Needed 1,200 times a year, this piece is the moving root of a folding arm on a cargo drone: it holds a carbon tube of 50 mm outside and 47 mm inside, with leads running through, whose rotor lifts 363 N at x = 893 mm. With x along the arm from the joint's face, y toward the lock and z along the pin, it turns by 110 degrees in a fork slot of 46.2 mm on a 16 mm pin at (-7, -46), in bushes of 18 mm outside, butts on a screw head at x = 0.5, y = 32, and rests on the fork's flat at y = -30 when folded. A lock roller's near side stands at x = 23.5, y = 44, and a plunger with a 5 mm stem, a 6 mm neck and 12.5 mm disc springs, seated at x = 14, must press it with up to 1,300 N; a catch screws down at y = 31 by M3 at x = 46 and 58.

The socket passes 324 N m from the tube into the pin. It is milled from 7075-T6 in one piece with its knuckle and plunger post, so there is no joint inside the load path.

The tube goes 80 mm deep, from x = 38 to 118. At mid-grip the moment is 296 N m, and the peak pressure 6 x 296,000 / (80² x 50) = 5.5 MPa, mild for carbon. A 2 mm slit with two M4 screws closes the sleeve, and a cross hole at x = 72 takes rivets. Behind the tube, a 46 mm bore passes the leads.

The knuckle is 46 mm wide with 6 mm of wall round the bushes. A flat heel, 16 mm off the pin's axis and 8 to 12 mm to one side of it, stops the folded arm. The post is 8 mm thick, with a well 6.5 mm wide for the plunger's neck, so that the neck stays guided and keeps the discs in line.

The part in CadQuery (millimetres):

```python
"""Arm socket."""

import math
import cadquery as cq


class Hinge:
    def __init__(self, pin, at, eye, knuckle, heel, swing):
        self.pin, self.at, self.eye = pin, at, eye
        self.knuckle, self.heel, self.swing = knuckle, heel, swing


SEAT_D, SHOULDER_D, SLEEVE_R = 50.1, 46, 27.5
BLEND = 8.5  # between a sleeve and its keels
LUG_W, LUG_OUT, PINCH_AT, PINCH_FROM_END = 16, 44, 37, (7, 18)
SLIT_W, SLIT_SAW, SLIT_OUT, SLIT_IN = 2, 80, 60, 14  # width; the saw's diameter, its way from the axis and from the end
RIVET_HOLE = 4.1
LAND, PAD = 30, 31  # flats on the hinge's side and under the catch
SIDE_HINGE = Hinge(pin=16, at=(-7, -46), eye=15, knuckle=46, heel=(8, 12), swing=110)
BUSH_WALL = 1
FOLD_GAP = 0.5
SOCKET_L, SOCKET_BLOCK, SOCKET_SEAT, SOCKET_RIVET = 118, 56, 38, 72
LEVER_AT = (-9, 44)
EAR_W = 14
LEVER_WEB = 7.5
POST_X, POST_TOP, POST_STEP = (6, 14), 50.5, 38
PLUNGER_STEM = 5
WELL_D, WELL_DEEP, WELL_POINT = 6.5, 1.5, 118  # a drilled well in the post: the neck stays in it when the lock is open, and so guides every disc
CATCH_SCREWS = (46, 58)
CLEAR = {3: 3.4, 4: 4.5, 5: 5.5, 6: 6.6, 8: 9.0}


def sin(degrees):
    return math.sin(math.radians(degrees))


def cos(degrees):
    return math.cos(math.radians(degrees))


def outline(*corners):
    """A polygon sketch; a third number is that corner's radius."""
    points = [c[:2] for c in corners]
    sketch = cq.Sketch().polygon(points + points[:1])
    for x, y, *radius in corners:
        if radius:
            sketch = sketch.reset().vertices(cq.selectors.NearestToPointSelector((x, y, 0))).fillet(radius[0])
    return sketch.reset()


def slab(xs, ys, zs):
    return cq.Workplane("XY", origin=(xs[0], ys[0], zs[0])).box(xs[1] - xs[0], ys[1] - ys[0], zs[1] - zs[0], centered=False)


def seat(d, depth, along, point, lead=0.6):
    """A bore with a lead-in chamfer."""
    point, along = cq.Vector(*point), cq.Vector(*along)
    bore = cq.Workplane(obj=cq.Solid.makeCylinder(d / 2, depth, point, along))
    return bore.union(cq.Workplane(obj=cq.Solid.makeCone(d / 2 + lead, d / 2, lead, point, along)))


LOCK_HIGH = LEVER_AT[1] + LEVER_WEB
WELL_SLOPE = math.tan(math.radians(90 - WELL_POINT / 2))  # of the well's floor, and of the neck's end that stops on it
WELL_AT = (POST_X[1], LEVER_AT[1], 0)


def pinch_corners(end):
    """A sleeve's side view along its pinch lug, toward the end."""
    return [(end - 37, -LAND, 5.5), (end - 25, -LUG_OUT, 3), (end, -LUG_OUT)]


def post_corners():
    """The side view of the plunger's post, from the pad behind it to the joint's face."""
    front, back = POST_X
    return [(back, PAD, 5.5), (back, POST_TOP, 1), (front, POST_TOP, 2), (front, POST_STEP), (FOLD_GAP, POST_STEP)]


def knuckle_corners(hinge):
    """The knuckle's side view: round the eye, and on to the heel, whose flat lies on the other half's land when the arm is folded."""
    (x, y), lean = hinge.at, hinge.swing - 90
    gap = -y - LAND
    heel = [(x - gap * cos(lean) + along * sin(lean), y - gap * sin(lean) - along * cos(lean)) for along in hinge.heel]
    turn = hinge.swing + math.degrees(math.atan2(hinge.heel[0], gap) - math.acos(hinge.eye / math.hypot(hinge.heel[0], gap)))  # the round rim's angle
    return [(FOLD_GAP, y + hinge.eye), (x - hinge.eye * math.tan(math.radians(turn / 2)), y + hinge.eye, hinge.eye), *heel]


def lug_half(hinge, length, seat_at, rivet, root):
    """The half of a fold that has the knuckle, the plunger's post and the pad for the catch."""
    low = hinge.at[1] - hinge.eye

    # the sleeve with its keels blended in
    part = (
        cq.Workplane("YZ").circle(SLEEVE_R).extrude(length)
        .union(slab((0, length), (0, LOCK_HIGH), (-EAR_W / 2, EAR_W / 2)))
        .union(slab((0, length), (-LUG_OUT, 0), (-LUG_W / 2, LUG_W / 2)))
        .edges("|X")
        .edges(cq.selectors.BoxSelector((-1, -SLEEVE_R, -SLEEVE_R), (length + 1, SLEEVE_R, SLEEVE_R)))
        .fillet(BLEND)
    )

    # the root block and the knuckle, trimmed to the side view
    block = slab((0, root), (-LAND, 0), (-SLEEVE_R, SLEEVE_R)).edges("|X and <Y").fillet(1)
    knuckle = slab((-2 * hinge.eye, root), (low - hinge.eye, -LAND), (-hinge.knuckle / 2, hinge.knuckle / 2))
    side = outline(*knuckle_corners(hinge), (6, low, 8), (24, -LAND, 5.5), *pinch_corners(length), (length, PAD), *post_corners())
    part = (
        part.union(block)
        .union(knuckle)
        .intersect(cq.Workplane("XY").placeSketch(side).extrude(SLEEVE_R + 1, both=True))
    )

    # the bores for the hinge's bushes and for the tube
    part = (
        part.cut(seat(hinge.pin + 2 * BUSH_WALL, hinge.knuckle, (0, 0, -1), (*hinge.at, hinge.knuckle / 2), lead=0.4))
        .cut(seat(SEAT_D, length - seat_at, (-1, 0, 0), (length, 0, 0)))
        .cut(cq.Workplane("YZ").circle(SHOULDER_D / 2).extrude(seat_at))
    )

    # the slit, and M4 across it: clear in one half of the lug, tapped in the other
    start, end = length - SLIT_IN, length + SLIT_SAW
    pinches = [(length - back, -PINCH_AT) for back in PINCH_FROM_END]
    part = (
        part.cut(
            cq.Workplane("XY", origin=((start + end) / 2, -SLIT_OUT, 0))
            .slot2D(end - start + SLIT_SAW, SLIT_SAW)
            .extrude(SLIT_W / 2, both=True)
        )
        .cut(cq.Workplane("XY").pushPoints(pinches).circle(CLEAR[4] / 2).extrude(LUG_W / 2))
        .cut(cq.Workplane("XY").pushPoints(pinches).circle(4 / 2).extrude(-LUG_W / 2))
    )

    # the plunger's hole and well
    well = (
        cq.Workplane("XY", origin=WELL_AT)
        .polyline([(0, 0), (0, WELL_D / 2), (-WELL_DEEP, WELL_D / 2), (-WELL_DEEP - WELL_D / 2 * WELL_SLOPE, 0)])
        .close()
        .revolve(360, (0, 0, 0), (1, 0, 0))
    )
    part = part.cut(
        cq.Workplane("YZ", origin=(POST_X[0], LEVER_AT[1], 0)).circle(PLUNGER_STEM / 2).extrude(POST_X[1] - POST_X[0])
    ).cut(well)

    # the catch's screws and the rivet
    return (
        part.cut(cq.Workplane("XZ").pushPoints([(x, 0) for x in CATCH_SCREWS]).circle(3 / 2).extrude(-PAD))
        .cut(cq.Workplane("XY", origin=(rivet, 0, 0)).circle(RIVET_HOLE / 2).extrude(SLEEVE_R, both=True))
    )


result = lug_half(SIDE_HINGE, SOCKET_L, SOCKET_SEAT, SOCKET_RIVET, SOCKET_BLOCK)
```
